- Side piece of a bench pad's cover. Two identical pieces go round each pad, so 20,000 a year.
- Datum: underside of the pad's plywood board, 292 x 580 mm with 42 mm corner radii. A 1 mm cloth covers that underside.
- The cover's top panel, flush with the board's edge, comes down the sides to 19 mm above the datum. The band is sewn over its lowest 10 mm.
- The two bands meet at the middle of the pad's short ends.
- The lower edge is stapled up into the board, 11 mm in from its edge, with 12.8 mm wide staples, round the corners too.
- Steel straps under the board reach 100 mm to each side of its centreline. A beam passes 5.8 mm below the datum.
- Sweat and rubbing.

Half the pad's edge is one long side and two half ends, so a single shape turned end for end does both bands. It is 1 mm leather, stretched round a former of the pad's shape and trimmed.

The band rises to 29 mm above the board's underside, so it laps the top panel by the full 10 mm. One end runs 10 mm past the middle of the pad and steps out by the leather's thickness, to lie over the other band. That puts the upright seams near the middle of the short ends, away from the thighs.

Below, the hem folds 20 mm under the board. That leaves 9 mm of leather beyond the staple line, so the staples don't tear out, and it ends 26 mm short of the straps. It is gathered round the corners, where it is stapled as well. Lying on the 1 mm cloth, the hem reaches 2 mm below the board, clear of the beam.

The part in OpenSCAD (millimetres):

```openscad
// Cover band. Runs round half the pad and laps over the other band; its hem is
// gathered under the board, round the corners too.

$fn = 96;
corner_fn = 192;  // for the large corner radii
eps = 0.01;

BOARD_W = 292;
BOARD_L = 580;
BOARD_R = 42;
PAD_H = 35;
PAD_EDGE = 6;
COVER_T = 1;
SEAM_LAP = 10;  // all seams are lapped and top-stitched
BACKING_T = 1;
WRAP = 20;

bottom = -BACKING_T - COVER_T;
top = PAD_H - PAD_EDGE;
front = -BOARD_L / 2 - COVER_T;

// The board's outline, grown all round, between two heights.
// The bottom edge is rounded by the radius edge_r.
module pad_block(grow, bottom, top, edge_r = 0) {
    r = BOARD_R + grow;
    h = top - bottom;
    edge = edge_r > 0
        ? [for (a = [-90 : 5 : 0]) [r - edge_r + edge_r * cos(a), edge_r + edge_r * sin(a)]]
        : [[r, 0]];

    hull()
        for (x = [-1, 1], y = [-1, 1])
            translate([x * (BOARD_W / 2 - BOARD_R), y * (BOARD_L / 2 - BOARD_R), bottom])
                rotate_extrude($fn = corner_fn)
                    polygon(concat([[0, 0]], edge, [[r, h], [0, h]]));
}

module outside() {
    pad_block(COVER_T, bottom, top, 2 * COVER_T);
}

module inside() {
    pad_block(0, -BACKING_T, top + eps, COVER_T);
}

module half() {
    translate([0, -BOARD_L, -2 * PAD_H])
        cube([BOARD_W, 2 * BOARD_L, 4 * PAD_H]);
}

module lap() {
    translate([0, front, bottom])
        linear_extrude(top - bottom)
            polygon([[-SEAM_LAP, 0], [-SEAM_LAP, -COVER_T], [0, -COVER_T], [COVER_T, 0]]);

    // root of the lap, sunk into the wall above the rounded bottom edge
    translate([0, front, bottom + 2 * COVER_T])
        linear_extrude(top - bottom - 2 * COVER_T)
            polygon([[0, -COVER_T], [COVER_T, 0], [COVER_T, COVER_T / 2], [0, COVER_T / 2]]);
}

module band() {
    intersection() {
        difference() {
            outside();
            inside();
            pad_block(-WRAP, bottom - eps, top + eps);
        }
        half();
    }
    lap();
}

band();
```
